When a robot hand fans its fingers, the little finger takes its motion from the ring finger through this link. It joins two levers whose upper faces are level. Each carries a shoulder screw, 3 mm in diameter with 1.7 mm free under a 5 mm head. Measured from the little finger's screw with both fingers straight, the ring finger's lies 5.75 mm further forward and 24.5 mm across. The levers then turn by 34° and 17°, and the link swings freely on both screws. It pushes or pulls with about 50 N when the little finger meets 0.4 N m. Play at its ends shows up as play at the fingertip. It works indoors; 150 a year are needed.

Two pivots and a small load in line call for no more than a flat strap. It is laser-cut from 304 stainless sheet, with the eyes reamed afterwards, since a laser's edge is too rough to run on.

The eyes are √(5.75² + 24.5²) = 25.2 mm apart. They are 3.03 mm in diameter, which lets them turn on the 3 mm shoulders with little play. The sheet is 1.5 mm thick and so keeps 0.2 mm free under the screw heads.

The strap is 5 mm wide with round ends, the same width as the heads, and leaves 0.98 mm beside each eye. With 50 N on two such sections of 0.98 × 1.5 mm, the stress is 17 MPa.

The model, in CadQuery:

```python
"""Little link."""

import math
import cadquery as cq

PITCH = 24.5  # from finger to finger
KNUCKLES = {"index": (183, 1.5 * PITCH), "middle": (192, 0.5 * PITCH), "ring": (183, -0.5 * PITCH), "little": (169, -1.5 * PITCH)}
BASE_L = 15
PIVOTS = {name: (x - BASE_L, y) for name, (x, y) in KNUCKLES.items()}  # the spread axes
RUN = 0.03
LEVER_HOLES = (8.25, 16.5)
STRAP_T = 1.5
STRAP_W = 5
SHOULDER_D = 3


def polar(r, degrees):
    return r * math.cos(math.radians(degrees)), r * math.sin(math.radians(degrees))


def lever_hole(finger, hole, angle):
    return cq.Vector(PIVOTS[finger]) - cq.Vector(polar(LEVER_HOLES[hole], angle))


LITTLE_STRAP_L = (lever_hole("ring", 1, 0) - lever_hole("little", 0, 0)).Length
length = LITTLE_STRAP_L

strap = (
    cq.Workplane("XY")
    .pushPoints([(length / 2, 0)])
    .slot2D(length + STRAP_W, STRAP_W)
    .pushPoints([(0, 0), (length, 0)])
    .circle((SHOULDER_D + RUN) / 2)
    .extrude(STRAP_T)
)

result = strap
```
